If a pump's shaft seal weeps, coolant creeps along the motor shaft toward the bearing. This part must keep it from getting there.
- Shaft: 15.875 mm, smooth, 3450 rpm.
- Axial room: 9.5 mm, between the motor's end boss and the wall from which the shaft emerges through a 19 mm hole.
- Radial room: a bell of 108 mm bore, with a drain at the bottom.
- Fitted by hand before the pump is built on; it must stay put without upkeep.
- Splashes of water-based coolant to 60 °C.
- 5,000 a year.

A flat rubber ring does the whole job. Its 15.4 mm hole stretches 3% over the 15.875 mm shaft, so it grips with no groove or clip and closes the path along the shaft. NBR stands the coolant and the temperature.

At 34 mm across it covers the 19 mm hole well. Its rim runs at 0.017 x 361 = 6 m/s, where liquid sees over 200 g and flies off to the bell. With 2 mm of thickness it takes little of the 9.5 mm of room, so it needn't be placed exactly to stay clear on both sides.

A plain washer shape can be cut from sheet on a steel-rule die, which costs far less than a moulding tool.

CAD program (OpenSCAD, mm):

```openscad
// Slinger.

$fn = 96;

SLINGER_D = 34;
SLINGER_HOLE = 15.4;
SLINGER_T = 2;

eps = 0.01;

difference() {
    cylinder(d = SLINGER_D, h = SLINGER_T);
    translate([0, 0, -eps])
        cylinder(d = SLINGER_HOLE, h = SLINGER_T + 2 * eps);
}
```
